This gear turns the upper body of a demolition robot. It hangs on the slew drive's shaft and runs inside a bought slewing ring with 85 internal teeth of module 6 and 20° pressure angle. The shaft's axis is 204 mm from the ring's.

Measure down from the shaft's shoulder, which is 65 mm in diameter. The ring's teeth lie from 3 to 68 mm below it, and the chassis plate is 65 mm below, or 68 mm right under the shaft. The shaft carries a straight-sided spline, 8 × 46 × 54 with 9 mm keys, 51.5 mm long, with an M12 thread in its end for whatever retains the gear.

Peak torque is 1,700 N·m in both directions, with jolts when the tool catches. The teeth are greased behind seals. 120 a year.

The centre distance fixes the tooth count: 85 − 2 × 204 / 6 = 17. This is also about the fewest teeth that a 20° hob cuts without undercut.

At peak torque the teeth carry 1,700 / 0.051 = 33 kN. The gear is 52 mm wide and meets the ring over 49 mm, so the tooth root sees about 33,300 / (49 × 6 × 0.30) = 380 MPa. That needs hardened 42CrMo4. The blank is turned, the teeth are hobbed and the spline is broached.

With all eight keys bearing, the spline's flanks see about 44 MPa. Some 16 mm of steel remains between spline and tooth roots. The teeth are 0.3 mm thin at the pitch circle for backlash.

The 52 mm width stands 0.5 mm past the spline's end, so an end cap clamps the gear and not the shaft. It leaves 16 mm under the shaft for cap and bolt. Both ends of the bore have 1 mm chamfers.

The part in build123d (millimetres):

```python
"""Slew pinion. Its lower end is at z = 0, and the shaft's shoulder bears on its upper end at z = 52."""

import math
from build123d import *

ORIGIN = (0, 0)
MODULE = 6
PINION_TEETH = 17
PINION_W = 52
BACKLASH = 0.3
SPLINE = (8, 46, 54, 9)


def polar(length, angle, start=ORIGIN):
    return start[0] + length * math.cos(math.radians(angle)), start[1] + length * math.sin(math.radians(angle))


def heading(a, b):
    return math.degrees(math.atan2(b[1] - a[1], b[0] - a[0]))


def outline(corners):
    """A face through sharp corners (x, y), rounded corners (x, y, radius) and lobes."""
    pairs = list(zip(corners, corners[1:] + corners[:1]))
    hand = 1 if sum(a[0] * b[1] - a[1] * b[0] for a, b in pairs) >= 0 else -1
    sides = []
    for a, b in pairs:
        ra, rb = (c[2] if len(c) == 4 else 0 for c in (a, b))
        angle = heading(a, b) + hand * math.degrees(math.asin((ra - rb) / math.dist(a[:2], b[:2])))
        sides.append([polar(ra, angle - 90 * hand, a), polar(rb, angle - 90 * hand, b), angle])
    for corner, before, after in zip(corners, sides[-1:] + sides[:-1], sides):
        if len(corner) == 3:
            back = corner[2] * abs(math.tan(math.radians(after[2] - before[2]) / 2))
            before[1], after[0] = polar(-back, before[2], corner), polar(back, after[2], corner)
    with BuildSketch() as sketch:
        with BuildLine():
            for (start, end, angle), after in zip(sides, sides[1:] + sides[:1]):
                Line(start, end)
                if math.dist(end, after[0]) > 1e-6:
                    TangentArc(end, after[0], tangent=polar(1, angle))
        make_face()
    face = sketch.face()
    return face if face.normal_at().Z > 0 else -face


def oblong(x0, y0, x1, y1, radius=None):
    return outline([(x, y, radius) if radius else (x, y) for x, y in ((x0, y0), (x1, y0), (x1, y1), (x0, y1))])


def disc(diameter, centre=ORIGIN):
    with BuildSketch() as sketch:
        with Locations(centre):
            Circle(diameter / 2)
    return sketch.face()


def pierced(face, *cuts):
    """A face less windows (faces) and rows of holes (diameter, centres)."""
    with BuildSketch() as sketch:
        add(face)
        for cut in cuts:
            if isinstance(cut, tuple):
                with Locations(*cut[1]):
                    Circle(cut[0] / 2, mode=Mode.SUBTRACT)
            else:
                add(cut, mode=Mode.SUBTRACT)
    return sketch.sketch


def splined(count, minor, major, width):
    """The section of a straight-sided spline."""
    root, tip = (math.sqrt(d ** 2 - width ** 2) / 2 for d in (minor, major))
    with BuildSketch() as sketch:
        Circle(minor / 2)
        with PolarLocations(0, count):
            add(oblong(root - 2, -width / 2, tip, width / 2))
    return sketch.face()


def involute_gear(teeth, addendum, dedendum, backlash):
    """A spur gear's outline with 20 degree flanks and a tooth on +x."""
    pitch_r = MODULE * teeth / 2
    base_r, tip_r, root_r = pitch_r * math.cos(math.radians(20)), pitch_r + addendum * MODULE, pitch_r - dedendum * MODULE

    def unrolled(radius):
        angle = math.acos(min(base_r / radius, 1))
        return math.tan(angle) - angle

    def flank(radius, middle, side):
        return polar(radius, middle + side * math.degrees((math.pi * MODULE / 2 - backlash) / (2 * pitch_r) + unrolled(pitch_r) - unrolled(radius)))

    start_r = max(base_r, root_r)
    radii = [start_r + (tip_r - start_r) * (k / 4) ** 1.5 for k in range(5)]
    with BuildSketch() as sketch:
        with BuildLine():
            for middle in (360 * k / teeth for k in range(teeth)):
                for side in (-1, 1):
                    Spline(*[flank(r, middle, side) for r in radii])
                    if root_r < base_r:
                        Line(flank(root_r, middle, side), flank(base_r, middle, side))
                ThreePointArc(flank(tip_r, middle, -1), polar(tip_r, middle), flank(tip_r, middle, 1))
                ThreePointArc(flank(root_r, middle, 1), polar(root_r, middle + 180 / teeth), flank(root_r, middle + 360 / teeth, -1))
        make_face()
        if root_r < base_r:
            fillet([v for v in sketch.vertices() if math.hypot(v.X, v.Y) < root_r + 0.01], MODULE / 2)
    face = sketch.face()
    return face if face.normal_at().Z > 0 else -face


with BuildPart() as piece:
    extrude(pierced(involute_gear(PINION_TEETH, 1, 1.25, BACKLASH), disc(SPLINE[1])), PINION_W)
    chamfer([e for e in piece.edges().filter_by(GeomType.CIRCLE) if abs(e.radius - SPLINE[1] / 2) < 0.01], 1)
    extrude(splined(*SPLINE), PINION_W, mode=Mode.SUBTRACT)

result = piece.part
```
